- Takes 170 W from a processor's lid and spreads it into five heat pipes soldered on top.
- Datum: the processor's centre, with z = 0 on the underside of the aluminium base plate above; y runs along the pipes.
- Processor package: 40 x 40 mm. The face on its lid must be flat within 0.05 mm after soldering, under a clamp load of up to 318 N.
- Base plate: soldered on top, with a window through plate and rails where the pipes lie. Two rails, 44.2 mm apart, reach down to z = -1.3 and must never touch the processor.
- Pipes: flats 7.7 x 3 mm with fully rounded edges, undersides at z = -0.8, at x = 0, ±8 and ±16.
- The centre pipe is flat to y = ±12.5, the next two to ±35. The outer two turn outward by 33° from y = ±6.75 on a 15 mm radius, and are flat to (±18.4, ±14.9). All then rise on a 15 mm radius, and grow back to 6 mm round over the first 36° of it.
- Needed: 20,000 a year.

Heat has to spread sideways within a thin plate, so it is copper, blanked from strip. At 44 mm wide it drops between the rails with 0.1 mm a side for solder. At 79 mm long it lies under the whole flat of the longest pipes.

Five grooves, milled 0.8 mm deep with an 8 mm cutter and 7.65 mm wide at the plate's top, take the pipes. Their bottom edges are rounded to 1.5 mm, like the pipes' own edges, so the solder film stays thin. The grooves follow the outer pipes round their turn and run on past the start of every bend: 7 mm along, a pipe has risen only about half a millimetre and still lies below the plate's top.

A thickness of 1.8 mm leaves 1.0 mm of copper under the grooves and puts the contact face 0.5 mm below the rails. The plate is nickel plated. Soldering can warp it, so the blank carries spare thickness and the face is fly-cut afterwards, which leaves it bare.

The model, in FreeCAD:

```python
"""Contact plate. Here z = 0 is its contact face; the brief's z = 0 is its top, 1.8 mm higher."""

import FreeCAD as App
import Part
from FreeCAD import Vector
from math import cos, radians, sin, tan

PLATE_T = 3
RAIL_L = 79
CONTACT_W, CONTACT_T, CONTACT_R = 44, 1.8, 1
CONTACT_L = RAIL_L
GROOVE_W, GROOVE_H, GROOVE_RUN = 8, 0.8, 7  # each pipe lies in a groove that runs on past the start of its bend
PIPE_PITCH = 8
PIPE_BEND = 15
FLAT_T = PLATE_T
NEAR_LEG, FAR_LEG = 27.5, 50  # where the pipes stand upright, along y from the processor's centre
SPLAY = 33  # the outer pipes turn outward before they rise
SPLAY_Y = PIPE_BEND * (sin(radians(SPLAY)) + cos(radians(SPLAY)))
KNEE = Vector(2 * PIPE_PITCH, NEAR_LEG - SPLAY_Y + PIPE_BEND * tan(radians(SPLAY / 2)), 0)
SPLAY_WAY = Vector(sin(radians(SPLAY)), cos(radians(SPLAY)), 0)
RISE = KNEE + SPLAY_WAY * (PIPE_BEND * tan(radians(SPLAY / 2)))
GROOVE_END = RISE + SPLAY_WAY * GROOVE_RUN


def line(start, end):
    return Part.LineSegment(start, end).toShape()


def arc(start, middle, end):
    return Part.Arc(start, middle, end).toShape()


def groove(outline):
    solid = Part.Face(Part.Wire(outline)).extrude(Vector(0, 0, FLAT_T))
    bottom = [e for e in solid.Edges if e.BoundBox.ZMax < FLAT_T / 2]
    return solid.makeFillet(FLAT_T / 2, bottom).translated(Vector(0, 0, CONTACT_T - GROOVE_H))


def straight_groove(x, y):
    """Groove along y, its centre line running from -y to y."""
    r = GROOVE_W / 2
    return groove([
        line(Vector(x + r, -y, 0), Vector(x + r, y, 0)),
        arc(Vector(x + r, y, 0), Vector(x, y + r, 0), Vector(x - r, y, 0)),
        line(Vector(x - r, y, 0), Vector(x - r, -y, 0)),
        arc(Vector(x - r, -y, 0), Vector(x, -y - r, 0), Vector(x + r, -y, 0)),
    ])


near, far = [leg - PIPE_BEND + GROOVE_RUN for leg in (NEAR_LEG, FAR_LEG)]

# Outline of the right-hand splayed groove
half_width = Vector(SPLAY_WAY.y, -SPLAY_WAY.x, 0) * (GROOVE_W / 2)
rise_right, rise_left = RISE + half_width, RISE - half_width
end_right, end_left = GROOVE_END + half_width, GROOVE_END - half_width
x_right, x_left = KNEE.x + GROOVE_W / 2, KNEE.x - GROOVE_W / 2
bend_y = NEAR_LEG - SPLAY_Y
bend_centre = Vector(KNEE.x + PIPE_BEND, bend_y, 0)
bend_middle = Vector(-cos(radians(SPLAY / 2)), sin(radians(SPLAY / 2)), 0)  # from the centre to mid-bend

splayed_end = [
    arc(Vector(x_right, bend_y, 0), bend_centre + bend_middle * (PIPE_BEND - GROOVE_W / 2), rise_right),
    line(rise_right, end_right),
    arc(end_right, GROOVE_END + SPLAY_WAY * (GROOVE_W / 2), end_left),
    line(end_left, rise_left),
    arc(rise_left, bend_centre + bend_middle * (PIPE_BEND + GROOVE_W / 2), Vector(x_left, bend_y, 0)),
]
splayed_groove = groove(
    [line(Vector(x_right, -bend_y, 0), Vector(x_right, bend_y, 0))]
    + splayed_end
    + [line(Vector(x_left, bend_y, 0), Vector(x_left, -bend_y, 0))]
    + [e.mirror(Vector(0, 0, 0), Vector(0, 1, 0)) for e in reversed(splayed_end)]
)

plate = Part.makeBox(CONTACT_W, CONTACT_L, CONTACT_T, Vector(-CONTACT_W / 2, -CONTACT_L / 2, 0))
plate = plate.makeFillet(CONTACT_R, [e for e in plate.Edges if e.BoundBox.ZLength > CONTACT_T / 2])
for x, y in ((-PIPE_PITCH, far), (0, near), (PIPE_PITCH, far)):
    plate = plate.cut(straight_groove(x, y))

plate = plate.cut(splayed_groove).cut(splayed_groove.rotated(Vector(0, 0, 0), Vector(0, 0, 1), 180))
result = plate.removeSplitter()
Part.show(result)
```
